The lower shell of a toy's remote. Datum: middle, seam z = 0, far edge +y; mm.

- Front shell: outline 227 x 110, lip 1.05 deep; six bosses, 5.4 across, end at z 4, at (±95, -32), (±52, -44), (±58, 42). Screws enter from behind.
- Circuit board: underside z -3.6; screws at (±33, -24), (±62, 18), (±93, 21).
- Three AAA cells along x, 11 apart about y -11, z -13; contacts with tabs 3 wide. Door 70 x 38, screws at (±30.8, -11).
- Phone holder, 42.4 wide, on pins 4.4 across at y 41, z 11. Folded, it dips to z -7 at y 25 to 41, and to z -11 at y -37 to -43.
- Each pin has a tooth at x 23.7 to 33: tip radius 0.7, 6.3 from the axis, 170° from +y when open. Hold it there against 0.13 N m.
- Two-handed use; 100,000 a year.

ABS, moulded with 1.5 mm walls, is stiff enough in the hands and can carry springs of its own. The shell is 20 mm deep, which gives the cells their bay under the board.

Two upright pawls hold the phone holder open. Each is 11 mm wide and 2.4 mm thick, stands free above gussets at z -13, and has a 42° ramp under the tooth. To fold, the tooth pushes it 1.3 mm aside over a length of 24 mm: a strain of 3 x 2.4 x 1.3 / (2 x 24²) = 0.8%, safe for ABS. No separate spring is needed.

A well and a trough take the two parts of the folded holder that dip into the shell, and keep them off the electronics. The foam pad on the holder's end reaches y -37.15, so the trough's rear wall stands at y -36.9; at y -38.5 it would be about 1.4 mm in the pad's way. With the wall's draft, 0.16 mm is left at the pad's lower edge, z -8.5, and foam that touches the wall gives way. The front shell's edge above the wall, at y -38.6, is in the pad's way too: its designer is asked to move it by 1.6 mm, to y -37. Two tongues close the seats of the hinge pins from below. Slots in the bay's roof hold the contacts by their tabs, and ribs part the cells. Posts for the board and six screw wells stand along the pull.

CAD program (build123d, mm):

```python
"""Remote back."""

import math
from functools import cache
from build123d import *

def both_sides(half):
    """A symmetric outline from its right half."""
    return [*half, *((-x, *rest) for x, *rest in reversed(half) if x)]


def oblong(x0, x1, y0, y1, radius=0):
    return [(x0, y0, radius), (x1, y0, radius), (x1, y1, radius), (x0, y1, radius)]


def pairs(*spots):
    """Each spot on the right and on the left."""
    return [(side * x, y) for x, y in spots for side in (1, -1)]


def polar(radius, angle, centre=(0, 0)):
    return centre[0] + radius * math.cos(math.radians(angle)), centre[1] + radius * math.sin(math.radians(angle))


WALL = 0.9
LIP_PLAY, LIP_SHARE = 0.06, 0.7         # between the lip of one half shell and the rebate of the other; the lip's height in walls
DRAFT = 0.6
SLOPE = math.tan(math.radians(DRAFT))
MEDIUM = 2
LARGE = 2.6
PILOT = 0.8
REMOTE_SEAM = 20
REMOTE_WALL = 1.5
FACE_Z, CHANNEL_Z, CHANNEL_HALF = 16, 7.5, 21.6
REMOTE = both_sides([(29, -45.6), (44.5, -54.6, 2), (78, -52.2, 150), (108.6, -44.8, 7), (116, 4, 270), (110.6, 49.6, 7), (72, 55.8, 3), (64, 52.4, 3), (0, 55.8, 400)])
BACK_SIDES = [(0, 0), (0.7, -13), (2.2, -17.5), (5, -REMOTE_SEAM)]
NOTCH_Y = -37                           # where the front shell's edge must move to, from -38.6; the trough's rear wall is 0.1 farther back, clear of the folded holder's pad at y -37.15
TROUGH_Z = -12
POWER_KEY_AT = (0, 4.5)
REMOTE_BOARD_Z = -3.6
REMOTE_BOARD_SCREWS, REMOTE_SCREWS = pairs((33, -24), (62, 18), (93, 21)), pairs((95, -32), (52, -44), (58, 42))
REMOTE_JOINT_Z = 4
AAA_D = 10.3
AAA_PITCH = 11
AAA_Y = -11
AAA_Z = -13
CELL_BAY_HALF = 25.5
TAB_W = 3
DOOR, DOOR_SCREWS = oblong(-35, 35, AAA_Y - 19, AAA_Y + 19, 3), pairs((30.8, AAA_Y))
HINGE_Y = 41
HINGE_Z = 11
HINGE_PIN_D = 4.4
TOOTH_R = 6.3
TOOTH_TIP_R = 0.7
TOOTH_ANGLE = 170
PAWL_XS, PAWL_T, PAWL_ROOT_Z, PAWL_LIFT, PAWL_PRELOAD, PAWL_RAMP = (26.4, 37.4), 2.4, -13, 1.3, 0.1, 42      # the two keep the holder open up to 0.3 N m, twice a phone's moment
WELL_Y0, WELL_Y1 = 16, 49.5


def shifted(a, b, c, by):
    """Corner b of the run a, b, c, with both its sides moved to the left."""
    u, v = Vector(b[0] - a[0], b[1] - a[1]).normalized(), Vector(c[0] - b[0], c[1] - b[1]).normalized()
    return Vector(b[0], b[1]) + Vector(-u.Y - v.Y, u.X + v.X) * (by / (1 + u.dot(v))), u, v


def outline(corners, z=0.0, inset=0.0):
    """The sketch of an outline at height z, drawn in by inset."""
    runs = []
    for a, b, c in zip(corners[-1:] + corners[:-1], corners, corners[1:] + corners[:1]):
        corner, u, v = shifted(a, b, c, inset)
        corner += Vector(0, 0, z)
        if len(b) < 3 or not b[2]:
            runs.append([corner])
            continue
        turn = math.atan2(u.cross(v).Z, u.dot(v))
        radius, half = max(b[2] - inset * math.copysign(1, turn), 0.3), abs(turn) / 2
        reach = radius * math.tan(half)
        runs.append([corner - u * reach, corner + (v - u).normalized() * radius * (1 / math.cos(half) - 1), corner + v * reach])
    edges = []
    for run, following in zip(runs, runs[1:] + runs[:1]):
        edges += [Edge.make_three_point_arc(*run)] if len(run) == 3 else []
        edges += [Edge.make_line(run[-1], following[0])] if (run[-1] - following[0]).length > 1e-6 else []
    return Face(Wire(edges))


def inner(profile, wall):
    """A profile moved inward by wall; it then starts a little before the rim, so that it opens the shell there."""
    if not wall:
        return profile
    way = math.copysign(1, profile[-1][1] - profile[0][1])
    run = [(i, way * z) for i, z in profile]
    run.append((run[-1][0] + 10, run[-1][1]))
    lean, past = (run[1][0] - run[0][0]) / (run[1][1] - run[0][1]), abs(wall)
    moved = [shifted(a, b, c, -wall)[0] for a, b, c in zip(run, run[1:], run[2:])]
    return [(run[0][0] + wall * math.hypot(1, lean) - past * lean, way * (run[0][1] - past)), *((p.X, way * p.Y) for p in moved)]


def tub(corners, profile, wall=0.0):
    """An outline lofted along a profile; with wall, the room inside it (less than 0: its skin outside)."""
    return Solid.make_loft([outline(corners, z, inset).outer_wire() for inset, z in inner(profile, wall)], ruled=True)


def rib(corners, root, tip):
    """A drafted block that has its outline at the tip and grows toward the root."""
    return tub(corners, [(-SLOPE * abs(tip - root), root), (0, tip)])


def seam_lip(corners, wall, way, play=0.0):
    """All inside the middle of a wall, from the seam on: left by the room, it is the lip of one half shell; with play, it cuts the other's rebate."""
    inset = (wall + LIP_PLAY) / 2 - play
    return tub(corners, [(inset, -0.2 * way), (inset + 0.03, way * (LIP_SHARE * wall + 2 * play))])


def prism(corners, z0, z1):
    return Solid.extrude(outline(corners, z0), (0, 0, z1 - z0))


def turned(profile, at=(0, 0), wall=0.0):
    """A profile of (radius, z) revolved about the upright at a spot; with wall, the room inside it."""
    run = [(-i, z) for i, z in inner([(-r, z) for r, z in profile], wall)]
    section = Face(Wire.make_polygon([(r, 0, z) for r, z in [(0, run[0][1]), *run, (0, run[-1][1])]]))
    return Pos(*at) * Solid.revolve(section, 360, Axis.Z)


def boss(at, d, root, tip):
    """A drafted post or core pin, d across at its tip."""
    return turned([(d / 2 + SLOPE * abs(tip - root), root), (d / 2, tip)], at)


def pilot(at, screw, mouth, floor):
    """The pilot hole of a tapping screw, with its lead-in."""
    way, r = math.copysign(1, floor - mouth), screw * PILOT / 2 + 0.03
    return turned([(r + 0.25, mouth - 0.1 * way), (r, mouth + 0.3 * way), (r - SLOPE * abs(floor - mouth), floor)], at)


def well(at, screw, mouth, seat, through):
    """The counterbore for a screw's head, and the clearance hole beyond its seat."""
    r = screw * 0.95 + 0.2
    return turned([(r + SLOPE * abs(seat - mouth), mouth), (r, seat), (screw / 2 + 0.1 + SLOPE * abs(through - seat), seat), (screw / 2 + 0.1, through)], at)


def well_d(screw, wall=WALL):
    return screw * 1.9 + 0.4 + 2 * wall


CHANNEL_UNDER = CHANNEL_Z - REMOTE_WALL


def channel(y0, y1, floor, wall, top=FACE_Z + 6):
    """A cut of the channel's width from top to floor."""
    return tub(oblong(-CHANNEL_HALF, CHANNEL_HALF, y0, y1), [(-SLOPE * abs(top - floor), top), (0, floor)], -wall)


DOOR_Z = REMOTE_WALL - REMOTE_SEAM
CELL_BAY = oblong(-CELL_BAY_HALF, CELL_BAY_HALF, AAA_Y - 1.5 * AAA_PITCH, AAA_Y + 1.5 * AAA_PITCH, 0.5)
CELL_BAY_TOP = AAA_Z + AAA_D / 2 + 0.2


@cache
def remote_back_body(wall=0.0):
    with BuildPart() as body:
        add(tub(REMOTE, BACK_SIDES, wall))
        add([tub(DOOR, [(-0.3, -REMOTE_SEAM - 1), (-0.2, DOOR_Z)], -wall), tub(CELL_BAY, [(-0.14, -REMOTE_SEAM - 1), (0, CELL_BAY_TOP)], -wall)], mode=Mode.SUBTRACT)
    return body.part


def trough_mouth():
    return channel(-70, NOTCH_Y - 2, TROUGH_Z, 0, 1)


def remote_back_holes():
    return [*(well(at, LARGE, -REMOTE_SEAM - 1, REMOTE_JOINT_Z - REMOTE_WALL, REMOTE_JOINT_Z + 0.1) for at in REMOTE_SCREWS),
            *(pilot(at, MEDIUM, DOOR_Z, DOOR_Z + 6) for at in DOOR_SCREWS)]


PAWL_FACE = HINGE_Y - TOOTH_R - TOOTH_TIP_R + PAWL_LIFT


def pawl(side):
    """An upright leaf, drawn unloaded. With the holder open a tooth presses on the ramp at its top, and must bend it aside to fold."""
    (y, z), ramp, floor = polar(TOOTH_R, TOOTH_ANGLE, (HINGE_Y, HINGE_Z)), math.radians(PAWL_RAMP), REMOTE_WALL / 2 - REMOTE_SEAM
    touch_y, touch_z = y + PAWL_PRELOAD - TOOTH_TIP_R * math.cos(ramp), z - TOOTH_TIP_R * math.sin(ramp)
    on_ramp = lambda y: (0, y, touch_z - (y - touch_y) / math.tan(ramp))
    x0, x1 = sorted(side * x for x in PAWL_XS)
    low, high = on_ramp(PAWL_FACE + 0.5), on_ramp(PAWL_FACE - PAWL_T)
    leaf = rib(oblong(x0, x1, PAWL_FACE - PAWL_T, PAWL_FACE), floor, on_ramp(PAWL_FACE - PAWL_T + 0.7)[2])
    leaf -= Pos(x0 - 1, 0) * Solid.extrude(Face(Wire.make_polygon([low, (0, low[1], high[2]), high])), (x1 - x0 + 2, 0, 0))
    return leaf + [rib(oblong(x - 0.5, x + 0.5, PAWL_FACE - PAWL_T - 6, PAWL_FACE + 6), floor, PAWL_ROOT_Z) for x in (x0 + 1.5, x1 - 1.5)]


def contact_slots():
    slot = oblong(CELL_BAY_HALF - 0.9, CELL_BAY_HALF + 0.1, -TAB_W / 2 - 0.1, TAB_W / 2 + 0.1)
    return [Location((0, AAA_Y + AAA_PITCH * k, 0), turn) * prism(slot, CELL_BAY_TOP - 0.5, CELL_BAY_TOP + 2) for k in (-1, 0, 1) for turn in (0, 180)]


floor = REMOTE_WALL / 2 - REMOTE_SEAM
with BuildPart() as shell:
    add(remote_back_body())
    add([remote_back_body(REMOTE_WALL), seam_lip(REMOTE, REMOTE_WALL, -1, LIP_PLAY)], mode=Mode.SUBTRACT)
    add([boss(at, well_d(LARGE, 1.2), floor, REMOTE_JOINT_Z + 1.2) for at in REMOTE_SCREWS])
    add([boss(at, 5.6, REMOTE_JOINT_Z + 2, REMOTE_JOINT_Z) for at in REMOTE_SCREWS], mode=Mode.SUBTRACT)
    add([boss(at, 4.2, DOOR_Z + 0.5 if abs(at[0]) < DOOR[1][0] + 3 else floor, REMOTE_BOARD_Z) for at in REMOTE_BOARD_SCREWS])
    add([boss(at, 4.4, DOOR_Z + 0.5, DOOR_Z + 7.2) for at in DOOR_SCREWS] + [boss((0, POWER_KEY_AT[1] - 6), 3, CELL_BAY_TOP + 0.5, REMOTE_BOARD_Z)])
    add([pilot(at, MEDIUM, REMOTE_BOARD_Z, REMOTE_BOARD_Z - 11) for at in REMOTE_BOARD_SCREWS], mode=Mode.SUBTRACT)
    # Trough that takes the folded jaw
    half, rear = CHANNEL_HALF + 0.1, NOTCH_Y + 0.1
    trough = rib(oblong(-half - 1.1, half + 1.1, -70, rear + 1.1), floor, 0) - tub(oblong(-half, half, -71, rear), [(-SLOPE, 1), (SLOPE * REMOTE_SEAM, -REMOTE_SEAM)])
    add(trough & remote_back_body(REMOTE_WALL / 2))
    add(trough_mouth(), mode=Mode.SUBTRACT)
    # Well that takes the holder's ledge, with the tongues that close the pins' seats
    add(rib(oblong(-CHANNEL_HALF - 1.3, CHANNEL_HALF + 1.3, WELL_Y0 - 1.3, WELL_Y1 - 1, 0.8), floor, CHANNEL_UNDER - 0.1))
    add(tub(oblong(-CHANNEL_HALF, CHANNEL_HALF, WELL_Y0, WELL_Y1 - 2.3), [(0, CHANNEL_UNDER), (0.26, DOOR_Z)]), mode=Mode.SUBTRACT)
    add([rib(oblong(x, x + 1.1, HINGE_Y - HINGE_PIN_D / 2, HINGE_Y + HINGE_PIN_D / 2), CHANNEL_UNDER - 0.5, HINGE_Z - HINGE_PIN_D / 2 - 0.1) for x in (CHANNEL_HALF + 0.1, -CHANNEL_HALF - 1.2)])
    add([pawl(side) for side in (1, -1)])
    # Ribs between the cells, and slots for the contacts' tabs
    add([rib(oblong(-15, 15, y - 0.5, y + 0.5), CELL_BAY_TOP + 0.5, CELL_BAY_TOP - 2.8) for y in (AAA_Y - AAA_PITCH / 2, AAA_Y + AAA_PITCH / 2)])
    add([*remote_back_holes(), *contact_slots()], mode=Mode.SUBTRACT)

result = shell.part
```
